Inside a robot's elbow, two tapered roller bearings must be kept apart on their shaft.

- The shaft is ground to 60 mm. It is pushed in last, through bearings and spacer that already lie in the hub.
- The hub is bored 95 mm.
- The inner rings' facing sides are 126 mm apart and 74 mm across. Nothing may rub on cages or outer rings.
- An end screw clamps the stack with up to 50 kN.
- The hub turns round the shaft by up to 130° and back.
- Grease enters through a 5 mm hole in the hub's wall, 20 mm to one side of the middle, and must reach both bearings.

One for each robot, 500 a year.

Clamping asks for a stiff sleeve with square ends; blind assembly asks that it lie nearly on the axis before the shaft arrives. A plain sleeve would drop to the bottom of the 95 mm bore and block the shaft.

So the spacer has a collar in the middle, 94 across and 20 long, which rests in the hub and keeps the sleeve within 0.5 mm of centre. The shaft's chamfer then finds the 60.2 bore.

Towards the ends the outside is 72, so it touches only the inner rings. The section there is 1225 mm², and 50 kN gives 41 MPa, which C45 bears easily. It is turned from tube.

The collar ends 10 mm from the middle and leaves the grease hole open. The far bearing gets its grease through the 0.5 mm gap round the collar, which is slow but works under gun pressure.

CAD program (OpenSCAD, mm):

```openscad
// Elbow spacer. z runs along the shaft from one end of the spacer; the hub's middle is at z = 63.

$fn = 180;

EDGE_BREAK = 0.5;

// Large pivot, 32012
bore = 60;
outside = 95;
width = 23;

SPIGOT = 6;
ELBOW_HUB = 92;
SPACER_LAND = 20;

// Its land lies in the eye and keeps it within 0.5 of the axis until the pin comes.
length = 2 * (ELBOW_HUB - SPIGOT - width);
land = outside - 1;
neck = bore + 12;
inside = bore + 0.2;

land_start = (length - SPACER_LAND) / 2;
land_end = (length + SPACER_LAND) / 2;

// Half section (r, z), with the edges broken.
module half_section() {
    polygon([
        // outer contour
        [neck / 2 - EDGE_BREAK, 0],
        [neck / 2, EDGE_BREAK],
        [neck / 2, land_start],
        [land / 2 - EDGE_BREAK, land_start],
        [land / 2, land_start + EDGE_BREAK],
        [land / 2, land_end - EDGE_BREAK],
        [land / 2 - EDGE_BREAK, land_end],
        [neck / 2, land_end],
        [neck / 2, length - EDGE_BREAK],
        [neck / 2 - EDGE_BREAK, length],
        // inner contour
        [inside / 2 + EDGE_BREAK, length],
        [inside / 2, length - EDGE_BREAK],
        [inside / 2, EDGE_BREAK],
        [inside / 2 + EDGE_BREAK, 0]
    ]);
}

module elbow_spacer() {
    rotate_extrude() half_section();
}

elbow_spacer();
```
